Where a 40 mm chromed lifting pin comes up through the deck of a hospital vehicle, a collar must keep wash water and dirt away from the pin's bush and hold down an oiled felt ring. With the top of the pin's 54 mm square housing as datum, the felt lies 7 mm down in a 44 mm bore, M4 threads stand at ±21 by ±21 mm, a foam seal with a 45 mm hole lies from 9 to 15 mm up, and the deck's surface, with a 52 mm opening, is at 18 mm and may not be overtopped. Deck and foam are fixed to each other and can sit up to 1.5 mm off centre. With the pin down, its tip is 16 mm up and its cone starts 6 mm below the datum, so the collar's hole stands open to the deck. The pin slides through at 10 mm/s and is guided elsewhere, so the collar carries no load; 60 a year.

The pin may touch this part, and cleaning agents certainly will. Acetal scratches no chrome, takes up hardly any water and needs no coating. Chlorine bleach and strong acids attack it, though: for a hospital that cleans with these, the collar is milled from PET. At 60 a year it is milled from plate, the collar side first and then the spigot.

A spigot of 43.8 mm reaches 7 mm down the bore and keeps the seal below it in place. The hole is 40.3 mm, so the bush guides the pin and the collar doesn't.

Felt wouldn't keep wash water from the bush: with the pin down, the hole is a cup round the cone that holds about 19 ml on top of the felt, and felt lets standing water through. So the housing's designer is asked to replace the felt by an O-ring of EPDM rubber, 39.6 x 2.4 mm, with silicone grease: bleach attacks the usual nitrile rubber, and mineral grease swells EPDM. The 2 mm between pin and bore squeeze it by 0.4 mm, and the same spigot keeps it in place. In the felt's 4 mm of height it can shift by 1.3 mm, which does no harm without pressure. The collar fits either ring, but only the O-ring keeps the water out.

Above the housing, a 48.5 mm tube rises 17 mm and ends 1 mm below the deck's surface. It is 3.5 mm larger than the foam's hole, so the foam, if centred, grips it by 1.75 mm and closes the gap under the deck. With the deck 1.5 mm off centre, 0.25 mm of grip is left on one side; a 46 mm tube, gripped by only 0.5 mm, would stand 1 mm clear of the foam there and let water in under the deck. A 3.25 mm chamfer round the outside narrows the tube's top to 42 mm and leads the foam on, even 1.5 mm off centre; with a 2 mm chamfer the top would be 44.5 mm, and the foam would catch on it. The chamfer also keeps 3 mm free all round in the opening, and leaves the foam 4.75 of its 6 mm of height on the tube's full width. The square flange is 5 mm thick: with 4 mm screw heads it ends at 9 mm, just where the foam begins.

The part in build123d (millimetres):

```python
"""Wiper collar."""

from build123d import *

SIDES = (1, -1)
CHAMFER = 0.5
CLEAR = {3: 3.4, 4: 4.5, 5: 5.5, 6: 6.6, 8: 9}  # ISO 273 medium


def corners(x, y, centre=(0, 0)):
    return [(centre[0] + a * x, centre[1] + b * y) for a in SIDES for b in SIDES]


FLOOR_Z = 24
PAN_T = 4
PAN_TOP = FLOOR_Z + PAN_T
STROKE = 60
COLLAR_D, COLLAR_TOP, COLLAR_LEAD_IN = 48.5, 229, 3.25  # the foam's 45 mm hole grips the tube and finds its top, even 1.5 off centre
CASE_H = 34
NECK_BEARING = (17, 30, 7)
BODY_W = 54
BODY_R = 2
BODY_TOP = 212
LEDGE = (41, 3)
BODY_SCREWS = corners(21, 21)
PIN_BUSH = (40, 44, 50)
SEAL_ROOM = 4  # height between bush and spigot, for the O-ring in the felt's place
COLLAR_T = 5
COLLAR_BORE = 40.3
NUT_BOSS = (21, 9)
NUT_FLANGE = (43.4, 10)
LID_Z = PAN_TOP + CASE_H
NUT_Z = LID_Z + NECK_BEARING[2] + NUT_BOSS[1]  # height above the floor of the nut that carries the pin, when down
PIN_Z = NUT_Z + NUT_FLANGE[1]
LEDGE_Z = PIN_Z + STROKE  # height of the ledge inside the housing that stops this nut, when up
BUSH_Z = LEDGE_Z + LEDGE[1]
COLLAR_SPIGOT = BODY_TOP - BUSH_Z - PIN_BUSH[2] - SEAL_ROOM
UP = (Align.CENTER, Align.CENTER, Align.MIN)
DOWN = (Align.CENTER, Align.CENTER, Align.MAX)

with BuildPart() as collar:
    with BuildSketch():
        RectangleRounded(BODY_W, BODY_W, BODY_R)
        with Locations(BODY_SCREWS):
            Circle(CLEAR[4] / 2, mode=Mode.SUBTRACT)
    extrude(amount=COLLAR_T)
    Cylinder(COLLAR_D / 2, COLLAR_TOP - BODY_TOP, align=UP)
    Cylinder((PIN_BUSH[1] - 0.2) / 2, COLLAR_SPIGOT, align=DOWN)
    Hole(COLLAR_BORE / 2)
    chamfer(collar.edges().group_by(Axis.Z)[-1].sort_by(SortBy.RADIUS)[0], CHAMFER)
    chamfer(collar.edges().group_by(Axis.Z)[-1].sort_by(SortBy.RADIUS)[-1], COLLAR_LEAD_IN)

result = collar.part
```
